- Top floor of a robot's frame: it carries neck, neck motor and both shoulders.
- Datum: neck axis; x left, y rear.
- Four posts below, 20 x 20, M6 end threads: (±136, -52), (±136, 68).
- Neck housing on top: 36 mm spigot, four M4 threads on a 47 mm circle.
- Neck motor on top: NEMA 17, shaft at y 58.6. A closed belt needs it 4.5 mm nearer for fitting and 1.5 further for tension.
- Shoulder blocks, feet 26 x 56: M5 threads at (±149, ±18).
- Neck stops, M6: (±34.5, -6). M8 sensors: (±123.5, 0), (0, -39.5).
- Screen bracket below: M4 at (±50, -56).
- Small brackets, M4 screws: (±55, 81) above; (47.5, 29.7) and (59.4, 37.1) below.
- Motor and sensor leads pass through.
- Worst load: 75 N sideways on a hand, 175 mm below the deck.
- Room: x ±170, y -70 to 97, rear corners R60.
- Indoors; 30 yearly.

Neck, belt drive and shoulders all take their position from this plate, so one laser-cut piece sets them relative to each other. The pull on a hand puts 75 × 175 = 13,100 N mm into a shoulder block's foot. If only a strip as wide as that foot resists, less the 8.4 mm sensor hole beside it, 4 mm plate sees 13,100 / 127 = 103 MPa. 6061-T6 yields at 240.

The plate is 332 x 164 mm. The rear corners are R56 to follow the shell, the front ones R22 so that the posts keep full support.

The motor's four screw holes and its pilot are slots with 6 mm of travel, offset toward the neck. The motor slides in, the closed belt goes over the pulley flanges, and the motor is drawn back and clamped.

The neck's spigot hole has 0.3 mm of play. Leads pass through 14 mm holes with grommets. M4 threads at the rear and beside the neck take small brackets directly.

CAD program (FreeCAD, mm):

```python
"""Shoulder deck. Its origin is on the underside, 30 in front of the neck's axis."""

import FreeCAD as App
import Part
from FreeCAD import Vector
from math import asin, cos, degrees, radians, sin

LEFT, RIGHT = 1, -1
SIDES = (LEFT, RIGHT)


def grid(dx, dy, x=0, y=0):
    """The four corners of a hole pattern dx by dy about (x, y)."""
    return [(x + i * dx / 2, y + j * dy / 2) for i in (1, -1) for j in (-1, 1)]


def ring(d, count=4, start=45):
    """Points at even steps on a circle of diameter d."""
    return [(d / 2 * cos(radians(start + 360 * k / count)), d / 2 * sin(radians(start + 360 * k / count))) for k in range(count)]


def both(*points):
    """Points and their mirror images in x."""
    return [(side * x, *rest) for side in SIDES for x, *rest in points]


CLEAR = {3: 3.4, 4: 4.5, 5: 5.5, 6: 6.6}  # ISO 273 medium
NEMA_HOLES = 31
NEMA_PILOT = 22
GROMMET_HOLE = 14
GLUE = 0.05
SHELL_WALL = 2.8
BACK = 132
NECK_Y = 30  # the plane of neck and shoulders
DECK_T = 4
UPPER_POSTS = both((136, -22), (136, 98))
BRACKET_HOLE = 18
BRACKET_X = 55
BACK_INSIDE = BACK - SHELL_WALL
SPINE_TOP_SCREWS = both((50, -26))
PAN_RANGE = 60
OVERRUN = 5
NECK_BOLTS = 47
BELT_CENTRES = 58.6
PAN_MOTOR_Y = NECK_Y + BELT_CENTRES
BELT_SLACK, BELT_TAKE_UP = 4.5, 1.5  # the motor's way in its slots: 4.5 inward lets the belt over the flanges
FLAG_D = 6
PAN_STOP_D = 12
PAN_STOP_R = 35
PAN_SENSOR_R = 39.5
PAN_STOP_ANGLE = PAN_RANGE + OVERRUN + degrees(asin((FLAG_D + PAN_STOP_D) / 2 / PAN_STOP_R))
PAN_STOPS = both((PAN_STOP_R * sin(radians(PAN_STOP_ANGLE)), NECK_Y - PAN_STOP_R * cos(radians(PAN_STOP_ANGLE))))
SENSOR_D = 8
HANGER_TURN = 32
HANGER_HOLES = (56, 70)
BLOCK_IN = 136
BLOCK_OUT = 162
BLOCK_SCREWS = [((BLOCK_IN + BLOCK_OUT) / 2, y) for y in (-18, 18)]
GEARMOTOR_PLUG_X = 48
COLLAR_SCREW_X = 123.5
SHOULDER_SENSORS = both((COLLAR_SCREW_X, NECK_Y))
DECK_LEADS = {"left shoulder": (GEARMOTOR_PLUG_X, NECK_Y), "right shoulder": (-GEARMOTOR_PLUG_X, NECK_Y), "pan": (50, PAN_MOTOR_Y), "pan home": (62, -6)}


def cut_holes(shape, *patterns):
    """Cut through the deck: each pattern is a diameter and its points."""
    return shape.cut([Part.makeCylinder(d / 2, DECK_T + 2, Vector(x, y, -1)) for d, points in patterns for x, y in points])


def about(centre, points):
    return [(centre[0] + u, centre[1] + v) for u, v in points]


def deck(half, front, rear, front_r, rear_r):
    shape = Part.makeBox(2 * half, rear - front, DECK_T, Vector(-half, front, 0))
    for y, radius in ((front, front_r), (rear, rear_r)):
        corners = [e for e in shape.Edges if e.BoundBox.ZLength > DECK_T / 2 and abs(e.CenterOfMass.y - y) < 0.01]
        shape = shape.makeFillet(radius, corners)
    return shape


def slot(length, width, x, y):
    """A cutter for a slot along y, length between the centres of its ends."""
    r, h = width / 2, length / 2
    a, b = Vector(x + r, y - h, -1), Vector(x + r, y + h, -1)
    c, d = Vector(x - r, y + h, -1), Vector(x - r, y - h, -1)
    wire = Part.Wire([
        Part.LineSegment(a, b).toShape(),
        Part.Arc(b, Vector(x, y + h + r, -1), c).toShape(),
        Part.LineSegment(c, d).toShape(),
        Part.Arc(d, Vector(x, y - h - r, -1), a).toShape(),
    ])
    return Part.Face(wire).extrude(Vector(0, 0, DECK_T + 2))


BACK_BRACKET_SCREWS = both((BRACKET_X, BACK_INSIDE - GLUE - BRACKET_HOLE))
NECK_SCREWS = about((0, NECK_Y), ring(NECK_BOLTS))
PAN_MOTOR_SCREWS = grid(NEMA_HOLES, NEMA_HOLES, 0, PAN_MOTOR_Y)
DECK_BLOCK_SCREWS = both(*[(x, NECK_Y + y) for x, y in BLOCK_SCREWS])
PAN_SENSOR = (0, NECK_Y - PAN_SENSOR_R)
HANGER_SCREWS = about((0, NECK_Y), [ring(2 * r, 1, HANGER_TURN)[0] for r in HANGER_HOLES])
NECK_PILOT = 36

plate = deck(166, -39, 125, 22, 56)
for width, points in ((CLEAR[3], PAN_MOTOR_SCREWS), (NEMA_PILOT + 0.4, [(0, PAN_MOTOR_Y)])):
    for x, y in about((0, (BELT_TAKE_UP - BELT_SLACK) / 2), points):
        plate = plate.cut(slot(BELT_SLACK + BELT_TAKE_UP, width, x, y))
plate = cut_holes(plate, (CLEAR[6], UPPER_POSTS + PAN_STOPS), (CLEAR[5], DECK_BLOCK_SCREWS), (CLEAR[4], NECK_SCREWS + SPINE_TOP_SCREWS), (4, BACK_BRACKET_SCREWS + HANGER_SCREWS),
                  (SENSOR_D + 0.4, SHOULDER_SENSORS + [PAN_SENSOR]), (GROMMET_HOLE, list(DECK_LEADS.values())), (NECK_PILOT + 0.3, [(0, NECK_Y)]))

result = plate
Part.show(result)
```
